An operator sets a probe slide by turning a knob; this part carries the motion from knob to rack. Measure along its axis from the middle of the rack's channel, with the knob on the left.

- Channel: 10 mm wide. Rack: 8 mm wide, module 0.5, 20°, its pitch line 3.15 mm from the shaft's axis.
- Right: a reamed 5 mm hole from 5 to 20 mm.
- Left: a bearing sleeve with a 5 mm bore, from 5 to 36 mm. It is fitted afterwards; the part goes in through the sleeve's 8 mm hole.
- Knob: hub from 36.2 mm, bore 5 mm and 15 mm deep, M3 set screw at 41.2 mm.
- One turn should move the slide by roughly 20 mm, with little backlash.
- Finger torque up to 0.15 N m. No rusting in a heated workshop.
- 30 needed yearly.

Twelve teeth of module 0.5 move the slide π × 6 = 18.8 mm a turn. So few teeth would be undercut, so the profile is shifted outward by 0.3 module, which also suits the rack's 3.15 mm line. The root circle becomes 5.05 mm, just above the 4.96 mm journals, so the hob does not cut into the shaft. Over the tips it is 7.3 mm and passes the 8 mm hole.

Teeth and shaft are one piece, with no joint to slip. The toothed length is 9.8 mm, which leaves 0.2 mm of end play in the channel. The teeth are cut 0.04 mm thin for backlash.

At 0.15 N m the tooth force is 50 N. With a form factor of 0.3 the root stress is 50 / (8 × 0.5 × 0.3) = 42 MPa, low for stainless 303, which also needs no plating.

The shaft runs from 14 mm right to 50 mm left. A flat just under 0.5 mm deep, from 38.2 mm to the end, takes the set screw. It is turned against the tailstock, then hobbed and milled.

The part in CadQuery (millimetres):

```python
"""Pinion shaft."""

import math
import cadquery as cq

LEAD_IN = 0.4  # chamfer at seats and shaft ends
SLIDE_W = 40
MODULE = 0.5
PINION_TEETH = 12
PINION_SHIFT = 0.3
PINION_W = 9.8
BACKLASH = 0.04
SHAFT_D, SHAFT_RIGHT, SHAFT_LEFT, SHAFT_FLAT = 5, 14, 50, 0.5
SLEEVE_L = 16
WHEEL_GAP = 0.2
WHEEL_SCREW = 5


def polar(r, angle):
    return r * math.cos(math.radians(angle)), r * math.sin(math.radians(angle))


def turned(profile):
    """The profile, a list of (radius, z), turned about z."""
    return cq.Workplane("XZ").polyline(profile).close().revolve(360, (0, 0, 0), (0, 1, 0))


def involute(angle):
    return math.tan(angle) - angle


def gear_flank(teeth, module, pressure, thickness, start, tip):
    """Points (radius, degrees from the tooth's middle) of an involute flank; thickness is on the pitch circle."""
    base = module * teeth / 2 * math.cos(pressure)
    radii = [start + (tip - start) * (k / 5) ** 1.5 for k in range(6)]
    return [(r, math.degrees(thickness / module / teeth + involute(pressure) - involute(math.acos(min(base / r, 1))))) for r in radii]


def gear_section(teeth, flank_points, root):
    """All the teeth, the first on +x."""
    step, (start, wide), (tip, narrow) = 360 / teeth, flank_points[0], flank_points[-1]
    section = cq.Workplane("XY").moveTo(*polar(start, -wide))
    for mid in (k * step for k in range(teeth)):
        rising = [polar(r, mid - a) for r, a in flank_points]
        falling = [polar(r, mid + a) for r, a in reversed(flank_points)]
        section = (
            section.spline(rising[1:], includeCurrent=True)
            .threePointArc(polar(tip, mid), polar(tip, mid + narrow))
            .spline(falling[1:], includeCurrent=True)
            .lineTo(*polar(root, mid + wide))
            .threePointArc(polar(root, mid + step / 2), polar(root, mid + step - wide))
            .lineTo(*polar(start, mid + step - wide))
        )
    return section.close()


PINION_TIP = MODULE * (PINION_TEETH / 2 + 1 + PINION_SHIFT)
JOURNAL_R = SHAFT_D / 2 - 0.02
WHEEL_Z = SLIDE_W / 2 + SLEEVE_L + WHEEL_GAP
SHAFT_FLAT_FROM = WHEEL_Z + WHEEL_SCREW - 3

pressure = math.radians(20)
thickness = MODULE * (math.pi / 2 + 2 * PINION_SHIFT * math.tan(pressure)) - BACKLASH
points = gear_flank(PINION_TEETH, MODULE, pressure, thickness, MODULE * PINION_TEETH / 2 * math.cos(pressure), PINION_TIP)

shaft = turned([(0, -SHAFT_RIGHT), (JOURNAL_R - LEAD_IN, -SHAFT_RIGHT), (JOURNAL_R, LEAD_IN - SHAFT_RIGHT),
                (JOURNAL_R, SHAFT_LEFT - LEAD_IN), (JOURNAL_R - LEAD_IN, SHAFT_LEFT), (0, SHAFT_LEFT)])
pinion = (
    gear_section(PINION_TEETH, points, PINION_TIP - 2.25 * MODULE)
    .extrude(PINION_W / 2)
    .mirror("XY", union=True)
)
flat = (  # flat for the knob's screw
    cq.Workplane("XY", origin=(SHAFT_D / 2 - SHAFT_FLAT, 0, SHAFT_FLAT_FROM))
    .box(SHAFT_D, SHAFT_D, SHAFT_LEFT, centered=(False, True, False))
)

result = shaft.union(pinion).cut(flat)
```
